This upright wall separates the batteries from the electrical gear in a battery cabinet and carries the rear ends of three shelves, 233 N each. Measure from the centre line, the wall's rear face and the top of the 2 mm steel deck it stands on. The deck has a 41 x 2 mm slot on the centre line to locate it. Shelves are held by M6 bolts 79 mm each side, at heights of 178.5, 370.5 and 562.5 mm. Battery clamps bear on side faces 204 mm apart. Their M5 screws lie 14 mm ahead of the rear face at heights of 66, 258, 450 and 642 mm and pull outward with about 125 N each. The sides must be open from 22 mm ahead of the rear face. A cross member lies on the rear face from 752.5 mm up, and the cabinet's roof is at 771.8 mm. It is indoors; 600 are needed a year.

The shelves bring 3 x 233 = 700 N, only 2.3 MPa in a web of 204 x 1.5 mm, so strength doesn't set the thickness. I use 1.5 mm DC01, punched and bent, which welds easily to deck, shelf supports and cross member; zinc plating follows the welding.

The clamps need side faces, so the sheet becomes a channel: a flange 22 mm deep on each side, which also stiffens the tall web. Both bends run the full height. Each flange has four 6.4 mm holes for M5 clinch nuts, because 1.5 mm of sheet holds too little thread for a screw that is undone at every battery change.

Six 6.6 mm holes in the web pass the shelf bolts. The wall is 768 mm high, which gives the cross member 15.5 mm of lap. A tab 40 mm wide and 2 mm long drops into the deck's slot and places the wall for welding.

The model, in OpenSCAD:

```openscad
/* Bulkhead. Earthed wall between the batteries and the electrical gear; it carries the shelves' rear ends and braces them sideways.
   x counts from the centre line; y runs to the rear, with the wall's rear face at 752; z runs up, with the deck's top at 95. */

$fn = 96;

BODY_BOTTOM = 93;
FRAME_T = 1.5;
DECK_T = 2;
CLEAR_6 = 6.6;  // ISO 273 medium
CLINCH_5 = 6.4;  // self-clinching nut: hole
DECK_Z = BODY_BOTTOM + DECK_T;
BAY_YS = [64, 730];  // each side is open from the first to the second, where the flanges begin
BAY_Y = (BAY_YS[0] + BAY_YS[1]) / 2;
POST_X = 102;
BULKHEAD_Y = 752;  // its rear face
BULKHEAD_TENON = 40;
TIER_COUNT = 4;
TIER_PITCH = 192;
TIER_ZS = [for (k = [0 : TIER_COUNT - 1]) DECK_Z + k * TIER_PITCH];
SHELF_SCREW_X = 79;
SHELF_SCREW_DROP = 13.5;
SHELF_REAR = BULKHEAD_Y - FRAME_T;
FRAME_TOP = TIER_ZS[TIER_COUNT - 1] + TIER_PITCH;
RETAINER_L = 664;
RETAINER_RISE = 66;
EAR_SCREW = 9;
RETAINER_SCREW_Y = BAY_Y + RETAINER_L / 2 + EAR_SCREW;
SIDES = [-1, 1];
eps = 0.01;

// The section of the folded sheet: a wall with a flange at each side, open to the front.
module bent(t) {
    front = BAY_YS[1];
    run = 10;  // carries the rounded front corners clear of the section
    intersection() {
        translate([-POST_X, front])
            square([2 * POST_X, BULKHEAD_Y - front]);
        difference() {
            offset(r = 2 * t) offset(delta = -2 * t)
                blank(front - run);
            offset(r = t) offset(delta = -2 * t)
                blank(front - run);
        }
    }
}

module blank(y) {
    translate([-POST_X, y])
        square([2 * POST_X, BULKHEAD_Y - y]);
}

// A hole that goes down from the origin.
module hole(d, depth = 8) {
    translate([0, 0, -depth])
        cylinder(d = d, h = depth + eps);
}

difference() {
    union() {
        translate([0, 0, DECK_Z])
            linear_extrude(FRAME_TOP - DECK_Z)
                bent(FRAME_T);
        translate([-BULKHEAD_TENON / 2, SHELF_REAR, BODY_BOTTOM])
            cube([BULKHEAD_TENON, FRAME_T, DECK_T + eps]);
    }

    // retainer screws
    for (z = TIER_ZS, s = SIDES)
        translate([s * POST_X, RETAINER_SCREW_Y, z + RETAINER_RISE])
            rotate([0, s * 90, 0])
                hole(CLINCH_5);

    // shelf bolts
    for (k = [1 : TIER_COUNT - 1], s = SIDES)
        translate([s * SHELF_SCREW_X, BULKHEAD_Y, TIER_ZS[k] - SHELF_SCREW_DROP])
            rotate([-90, 0, 0])
                hole(CLEAR_6);
}
```
